- Holds a removable sheet-steel front panel at a fixed distance from the frame of a woodworking machine.
- Datum: the panel's outer face is y 0.
- The panel is 2 mm thick, so its back lies at y 2. It is fixed by an M10 x 20 button-head screw from the front.
- The frame beam's flat face lies at y 45, and is 168 high; the beam is 200 high with rounded corners.
- The frame is stress-relieved at 600 C after welding.
- Each point carries up to 17 kg of panel, and a 500 N knock in any direction.
- The panel comes off for service, so the thread is used again and again.
- 480 a year.

The panel's back and the beam's face leave 43 mm, and a solid piece of S235 round bar fills it. I saw it to length and weld it to the beam.

With 35 mm diameter, the panel gets a broad seat round the screw and the weld a long run. A 500 N sideways knock at 43 mm gives 21.5 N m, about 5 MPa in the bar.

The M10 x 20 screw passes 2 mm of sheet and enters 18 mm. I tap 22 mm deep, and drill on below the thread so the tap has room. The hole is drilled and tapped after welding and stress relief, so heat can't spoil the thread or shift its position.

The part in FreeCAD (millimetres):

```python
"""Cladding boss."""

import FreeCAD as App
import Part
from FreeCAD import Vector

REAR = Vector(0, 1, 0)
SHEET = 2  # covers and cladding
FRONT_BEAM_Y = (45, 145)
PITCH = {3: 0.5, 4: 0.7, 5: 0.8, 6: 1, 8: 1.25, 10: 1.5, 12: 1.75, 16: 2, 18: 1, 20: 2.5, 24: 3}
TAP_DRILL = {3: 2.5, 4: 3.3, 5: 4.2, 6: 5, 8: 6.8, 10: 8.5, 12: 10.2}


def rod(point, way, d, length):
    return Part.makeCylinder(d / 2, length, point, way)


def drill(shape, point, way, d, depth):
    return shape.cut(rod(point, way, d, depth))


def tap(shape, point, way, size, depth):
    """Blind tapped hole: the thread, and the tap drill four pitches deeper."""
    shape = drill(shape, point, way, size, depth)
    return drill(shape, point, way, TAP_DRILL[size], depth + 4 * PITCH[size])


boss = rod(Vector(0, SHEET, 0), REAR, 35, FRONT_BEAM_Y[0] - SHEET)
boss = tap(boss, Vector(0, SHEET, 0), REAR, 10, 22)

result = boss
Part.show(result)
```
